A servo tilts the drone's spray lance through a lever and a link, and we need the lever. Datum is the servo's shaft. On it sits a bought double-arm horn, 44 mm long and 8 mm wide, with a flat top and M2.5 threads, 3 mm deep, 18 mm to each side of the shaft. The head of the horn's own screw, 5.7 mm across and 1.7 mm high, stands up in the middle, and we want to reach it without taking the lever off. The link's M3 bolt sits 50 mm from the shaft, in line with the horn. In normal work the servo gives about 1.2 N m; stalled, it gives 4.4 N m. The lever swings in the open air, in dust and rain. 30 a year.

At 4.4 N m the lever should bend as little as possible, because play and flex show at the lance's tip. A flat bar laser-cut from 2 mm aluminium 7075-T6 and anodised does it.

The hole over the shaft is 6.2 mm, so the horn's screw can be reached through it. There the bar is 14 mm wide. If it had to carry the whole stall torque alone, the section of about 60 mm³ would see 74 MPa, far below what 7075-T6 stands. Toward the link the moment falls, and the width tapers to 11 mm round a 3.2 mm hole.

Behind the shaft the bar runs on for 23 mm and widens to 16 mm, so it covers the horn's second arm. Two M2.5 screws, 36 mm apart, take the torque: 4.4 N m / 36 mm is 122 N on each, and each also carries half of the link's load.

The part in CadQuery (millimetres):

```python
"""Tilt lever."""

import cadquery as cq

CLEAR = {2: 2.2, 2.2: 2.4, 2.5: 2.7, 3: 3.2, 4: 4.2}
PLATE_T = 2
HORN_HOLES = (-18, 18)
LEVER_L = 50
LEVER_TAIL = 23
LEVER_W = (16, 14, 11)


def both(half):
    """An outline from its half on the +y side."""
    return [(x, -y) for x, y in half] + half[::-1]


def outline(points, radius):
    return cq.Sketch().polygon([*points, points[0]]).vertices().fillet(radius).reset()


LEVER = [(x, width / 2) for x, width in zip((-LEVER_TAIL, 0, LEVER_L + LEVER_W[2] / 2), LEVER_W)]
LEVER_CORNER, LEVER_EYE = 4, 6.2

lever = (
    cq.Workplane("XY")
    .placeSketch(outline(both(LEVER), LEVER_CORNER))
    .extrude(PLATE_T)
    .faces(">Z")
    .workplane(origin=(0, 0, 0))
    .tag("top")
    .hole(LEVER_EYE)
    .workplaneFromTagged("top")
    .pushPoints([(x, 0) for x in HORN_HOLES])
    .hole(CLEAR[2.5])
    .workplaneFromTagged("top")
    .pushPoints([(LEVER_L, 0)])
    .hole(CLEAR[3])
)

result = lever
```
